Gears in a toy's axle housing are fitted from below, and this part closes the opening against grit and fingers and comes off for greasing; it carries no shaft. Taking the axle's centre as datum, the housing's lower rim lies 7.7 mm down and measures about 34.2 x 21.1 mm outside with 1.5 mm walls, from 16 mm on the nose side to 18.3 mm on the other; two screw bosses stand 11.6 mm toward the long end and 7.6 mm to each side, their faces 3.6 mm below the axle, and the rim is cut away beside them. A gear of 7.2 mm radius turns about the axle, its pinion of 6.76 mm radius turns at the same height about the housing's long centre line, with teeth that end 8 mm from the axle toward the long end, the screws are 2 x 6 mm tapping screws whose heads must not scrape the ground, and at least 20 mm must stay free below, with the axle 37.8 mm above the floor; 40,000 are needed a year.

With no shaft to carry, a plain ABS plate 1.6 mm thick is enough, moulded because of its raised screw seats. Its outline is drawn just inside the housing's rim, so that it doesn't stand proud.

The bosses end 4.1 mm above the rim. The plate therefore rises in two hollow pads to meet them, which also fill the cut-outs in the rim. Each pad is 1.3 mm thick under the screw and open below, so the heads sink well inside the underside and can't scrape. Left whole, the top edge of each one's inner corner, toward the axle, would reach 0.03 mm into the path of the pinion's teeth, before any play. Both corners are therefore cut back in a round hollow about the pinion's axis, 0.4 mm outside the teeth and 0.4 mm past their end. That is enough for the 0.2 mm that the teeth can stray and the 0.15 mm that the plate can shift on its screws, and the pad's corner is still 1 mm thick.

Both screws are near one end. At the other, a lip 1.3 mm high fits inside the housing's walls and keeps the plate from shifting sideways. It stops 9.8 mm from the axle, clear of the 7.2 mm gear. That end is held down only by the plate's stiffness, which will do for keeping grit out. The underside lies 9.3 mm below the axle, 28.5 mm above the floor.

The model, in CadQuery:

```python
"""Axle cover."""

import cadquery as cq

WALL, THIN = 1.6, 1.3
DRAFT = 1
PLAY = 0.2
SMALL_CLEAR = 2.3
CASE_X = (-16.1, 18.4)
CASE_HALF = 10.7
CASE_Z = (-7.7, 8.9)
CASE_R = 2.6
COVER_SCREW, COVER_SEAT, COVER_PAD = (11.6, 7.6), -3.6, 3.9
CROWN_BACK = 7.8
PINION_R, PINION_BACK, PINION_ROOM = 6.76, 8, 0.4  # the pinion's teeth: radius, end, and the room round them
SIDES = (1, -1)


def axle_case(inset=0):
    x0, x1, y = CASE_X[0] + inset, CASE_X[1] - inset, CASE_HALF - inset
    return (
        cq.Sketch()
        .polygon([(x0, -y), (x1, -y), (x1, y), (x0, y), (x0, -y)])
        .vertices()
        .fillet(CASE_R - inset / 2)
    )


def cover_pad(half, end):
    """The seat of a cover screw, open to the side."""
    x, y = COVER_SCREW
    x0, x1, y0 = x - half, x + half, y - half + PLAY
    return (
        cq.Sketch()
        .polygon([(x0, y0), (x1, y0), (x1, end), (x0, end), (x0, y0)])
        .vertices("<Y")
        .fillet(half - 1)
    )


under = CASE_Z[0] - WALL
top = cq.Workplane("XY", origin=(0, 0, CASE_Z[0]))
bottom = cq.Workplane("XY", origin=(0, 0, under))

plate = top.placeSketch(axle_case(PLAY)).extrude(-WALL, taper=DRAFT).faces("<Z").edges().fillet(0.8)

lip_end = -CROWN_BACK - 2
lip = (
    top.placeSketch(axle_case(WALL + PLAY))
    .extrude(THIN)
    .cut(top.placeSketch(axle_case(WALL + PLAY + THIN)).extrude(THIN))
    .intersect(
        top.center((CASE_X[0] + lip_end) / 2, 0).rect(lip_end - CASE_X[0], 2 * CASE_HALF).extrude(THIN)
    )
)

pads = (
    top.placeSketch(cover_pad(COVER_PAD, CASE_HALF - PLAY))
    .extrude(COVER_SEAT - CASE_Z[0], taper=DRAFT)
    .mirror("XZ", union=True)
)
pockets = (
    bottom.placeSketch(cover_pad(COVER_PAD - THIN, CASE_HALF + 2))
    .extrude(COVER_SEAT - THIN - under, taper=DRAFT)
    .mirror("XZ", union=True)
)
screws = (
    bottom.pushPoints([(COVER_SCREW[0], side * COVER_SCREW[1]) for side in SIDES])
    .circle(SMALL_CLEAR / 2)
    .extrude(COVER_SEAT - under)
)

# The pads' inner corners clear the pinion's teeth
pinion = cq.Workplane("YZ").circle(PINION_R + PINION_ROOM).extrude(PINION_BACK + PINION_ROOM)

result = plate.union(lip).union(pads).cut(pockets).cut(screws).cut(pinion)
```
